Thrust from a lead screw has to reach the carriage of a vacuum slide through this part, which hangs under the carriage. Measured from the screw's axis, x along it and y across:

- Above, at z = 13, is the roof of a keyway 10.06 wide and 1 deep, running across the screw. Two M3 screws come down through it at y = ±12.5; they are drilled through, so that a blind hole traps no air.
- A bronze nut with a 10 mm boss, 10 long, is held by two M3 screws at y = ±9 that thread into its flange. It must be free to find the screw's line before it is tightened.
- At each end of travel the part runs against a fixed 5 mm pin. The pins lie across the screw at z = -3.5 and end at y = -14, coming from the slide's side.

In use 100 N passes, in a stall against a pin 800 N. The slide's flank is at y = -19. 120 a year, for ultra-high vacuum.

The keyway takes the thrust, so the block's two faces must be flat, parallel and 10 mm apart. I mill it from stainless steel 304 and cut both faces from one zero. The 0.06 mm of play lets it slip in.

The width of 33 mm brings its edge to y = -16.5. It thus overlaps the stop pins by 2.5 mm and still passes the slide's flank with 2.5 mm to spare. The underside, at z = -8, lies 2 mm below the pins, so they always meet a full face.

The seat for the nut is 10.4 mm, or 0.2 mm all round the boss, and the screw holes have the same freedom. The screws' heads are sunk flush, which leaves 0.8 mm of wall beside the seat.

At 100 N the screw pulls 12.5 mm below the middle of the keyway's flanks. The two M3 screws hold the block upright with a 5 mm lever: 100 x 12.5 / 5 / 2 = 125 N each.

A stall loads them more. The pin pushes back 3.5 mm below the screw's axis: 800 x 3.5 / 5 / 2 = 280 N each, where even a soft M3 screw of class 50, drilled through, yields only at about 950 N. The pin also pushes 15.25 mm to one side, and the keyway's flanks take that twist at two places about 22 mm apart: 800 x 15.25 / 22 = 555 N each, a mean of 34 MPa on 16.5 x 1 mm. The block can turn by the keyway's play first, about 0.1°, so after a stall the screws are loosened and the nut is left to find the screw's line again.

CAD program (CadQuery, mm):

```python
"""Nut block."""

import cadquery as cq

PITCH = {2: 0.4, 2.5: 0.45, 3: 0.5, 4: 0.7, 6: 1, 10: 1}  # M10 is fine
CLEARANCE = {2.5: 2.9, 3: 3.4, 4: 4.5}
COUNTERBORE = {2.5: 5, 3: 6, 4: 7.5}
FLUSH = 3.2  # counterbore that hides an M3 head
SIDES = (-1, 1)
SLIDE_H = 36
WING_T = 6
KEYWAY_DEEP = 1
AXIS_Z = 18
NUT_BLOCK_T = 10
NUT_BLOCK_W = 33
NUT_BLOCK_LOW = 8
NUT_BLOCK_SCREW_Y = 12.5
NUT_D = 10
NUT_SCREW_Y = 9

NUT_BLOCK_TOP = SLIDE_H - WING_T + KEYWAY_DEEP - AXIS_Z

nut_block = (
    cq.Workplane("XY", origin=(0, 0, -NUT_BLOCK_LOW))
    .rect(NUT_BLOCK_T, NUT_BLOCK_W)
    .extrude(NUT_BLOCK_LOW + NUT_BLOCK_TOP)
)

# nut seat and nut screws
nut_block = (
    nut_block.faces("<X")
    .workplane(origin=(0, 0, 0))
    .hole(NUT_D + 0.4)  # the nut finds the screw's line before it is tightened
    .faces("<X")
    .workplane(origin=(0, 0, 0))
    .pushPoints([(j * NUT_SCREW_Y, 0) for j in SIDES])
    .cboreHole(CLEARANCE[3], COUNTERBORE[3], FLUSH)
)

# wing screws
wing_screws = [(0, j * NUT_BLOCK_SCREW_Y) for j in SIDES]
nut_block = (
    nut_block.faces(">Z")
    .workplane(origin=(0, 0, 0))
    .pushPoints(wing_screws)
    .hole(3 - PITCH[3], 8.5)
    .faces(">Z")
    .workplane(origin=(0, 0, 0))
    .pushPoints(wing_screws)
    .hole(3, 7)
)

result = nut_block
```
